One toothed pulley on each side of a pool robot carries the track. The near one is driven by the motor and the far one idles; both must be the same piece.

Distances are along the axis, from the robot's middle plane.
- Track: 26 mm wide, 167.5 to 193.5. Teeth inside at 11.06 mm pitch when stretched, 2.5 mm high, 4.8 mm wide at the root and 3 at the tip. The pitch line lies 1.5 mm above the wheel. Wrap is about 180°.
- Drive: a loose steel hexagon, 8 mm across flats, from 137.5 to 192.5.
- Bearings: plain plastic bores about 15.4 mm across, at 155.5 to 162 and 197.2 to 208. The wall's face is at 162.
- Wheel guard: its inner face is at 194, with a 17 mm hole for the hub. It stops the pulley outward.
- Torque: 4 N m rated, 8 at peak, at 50 rpm both ways. Radial load up to 260 N.
- Sandy chlorinated water, no grease. 60,000 a year.

Eighteen teeth at 11.06 mm make a pitch circle of 31.7 mm radius. Less the 1.5 mm to the band's surface, the wheel is 30.2 mm. With about 180° of wrap, eight or nine teeth share the pull.

Acetal runs wet in plain plastic bores, so the hub is its own journal, about 15 mm across with some 0.4 mm of play for sand. The grooves are 2.8 mm deep for 2.5 mm teeth.

The hexagon bears over about 36 mm. At 4 N m its flanks press with 4,000 / (6 × 36 × 2.31² / 3) = 10 MPa at their edges, and twice that at the peak. The hole has no draft, because a taper would put the load on one end.

A solid wheel would shrink unevenly. I use a web in the middle at 180 mm, where the mould parts, a rim 2.2 mm thick under the grooves, and six spokes each side. Short ribs on the inner side run against the wall's face.

The part in CadQuery (millimetres):

```python
"""Pulley."""

import math
import cadquery as cq

DRAFT = 0.6
SLOPE, STEEP = math.tan(math.radians(DRAFT)), math.tan(math.radians(1))
RIB = 1.8
WHEEL_R, WHEEL_TEETH, GROOVE = 30.2, 18, (6, 3.8, 2.8)  # groove: mouth, floor, depth
WEB_Y = 180
HUB_D, HUB_IN, HUB_OUT = 15, 155, 206
HEX = 8
HEX_IN = 137.5
HEX_LENGTH = 55
HEX_PLAY = 0.2
FLANGE_OUT = 166
FRAME_Y = 162
POST_END = 194


def outline(corners, z=0, grow=0):
    """A closed wire at height z through rounded corners, moved outward by grow."""
    points = [cq.Vector(u, v, z) for u, v, _ in corners]
    bends = []
    for k, point in enumerate(points):
        come = (point - points[k - 1]).normalized()
        go = (points[(k + 1) % len(points)] - point).normalized()
        turn = math.atan2(come.cross(go).z, come.dot(go))
        point = point + (come + go).cross(cq.Vector(0, 0, 1)) * (grow / (1 + come.dot(go)))
        if corners[k][2]:
            r = corners[k][2] + grow
            run = r * math.tan(turn / 2)
            middle = point + (go - come).normalized() * (r / math.cos(turn / 2) - r)
            bends.append((point - come * run, middle, point + go * run))
        else:
            bends.append((point, None, point))
    edges = []
    for (start, middle, end), following in zip(bends, bends[1:] + bends[:1]):
        if middle is not None:
            edges.append(cq.Edge.makeThreePointArc(start, middle, end))
        edges.append(cq.Edge.makeLine(end, following[0]))
    return cq.Wire.assembleEdges(edges)


def two_way(corners, z0, parting, z1):
    """The outline at the parting, narrowing toward both ends."""
    levels = [(z0, -(parting - z0) * SLOPE), (parting, 0), (z1, -(z1 - parting) * SLOPE)]
    return cq.Workplane(obj=cq.Solid.makeLoft([outline(corners, z, grow) for z, grow in levels], True))


def peg(d, z0, z1, slope=SLOPE):
    """A boss or core pin, d across at z0, narrowing toward z1."""
    h = abs(z1 - z0)
    return cq.Workplane(
        obj=cq.Solid.makeCone(d / 2, d / 2 - h * slope, h, cq.Vector(0, 0, z0), cq.Vector(0, 0, math.copysign(1, z1 - z0)))
    )


def toothed(r, teeth, groove):
    """The outline of a track wheel, with a groove on its +v axis."""
    mouth, floor, depth = groove
    flank = [(math.asin(mouth / 2 / r), r, 0.5), (math.asin(floor / 2 / (r - depth)), r - depth, 0)]
    shape = [(-a, *rest) for a, *rest in flank] + flank[::-1]
    return [
        (-far * math.sin(math.tau * k / teeth + a), far * math.cos(math.tau * k / teeth + a), round_)
        for k in range(teeth)
        for a, far, round_ in shape
    ]


def spokes(count, r0, r1, z0, z1):
    """Radial ribs that stand on a wheel's web at z0."""
    length, width, narrowing = r1 - r0, RIB + 0.2, 2 * abs(z1 - z0) * SLOPE
    rib = (
        cq.Workplane("XY", origin=((r0 + r1) / 2, 0, z0))
        .rect(length, width)
        .workplane(offset=z1 - z0)
        .rect(length - narrowing, width - narrowing)
        .loft(ruled=True)
    )
    return [rib.rotate((0, 0, 0), (0, 0, 1), 360 * k / count) for k in range(count)]


rim_in, rim_out, rim = FLANGE_OUT + 0.5, POST_END - 0.3, 2 * (WHEEL_R - GROOVE[2] - 2.2)
floor = HEX_IN + HEX_LENGTH + 0.3

pulley = (
    two_way(toothed(WHEEL_R, WHEEL_TEETH, GROOVE), rim_in, WEB_Y, rim_out)
    .cut(peg(rim, rim_in, WEB_Y - 1.5, slope=STEEP))
    .cut(peg(rim, rim_out, WEB_Y + 1.5, slope=STEEP))
    .union(peg(HUB_D + 0.4, WEB_Y, HUB_IN))
    .union(peg(HUB_D + 0.4, WEB_Y, HUB_OUT))
)
for rib in (
    spokes(6, 7, rim / 2 + 0.5, WEB_Y, rim_in + 1)
    + spokes(6, 7, rim / 2 + 0.5, WEB_Y, rim_out - 1)
    + spokes(6, 7, 12, rim_in + 1, FRAME_Y + 0.3)
):
    pulley = pulley.union(rib)

# through hub and web, without draft: 10 MPa on the flanks at the rated torque
bore = (
    cq.Workplane("XY", origin=(0, 0, HUB_IN))
    .polygon(6, (HEX + HEX_PLAY) / math.cos(math.pi / 6))
    .extrude(floor - HUB_IN)
)
pulley = (
    pulley.cut(bore)
    .cut(peg(HEX + 2.2, HUB_IN, HUB_IN + 1.2, slope=1))
    .cut(peg(HUB_D - 5, HUB_OUT, floor + 4, slope=STEEP))
    .cut(peg(HUB_D - 5.4, floor + 4, floor + 2, slope=1.2))
)

result = pulley
```
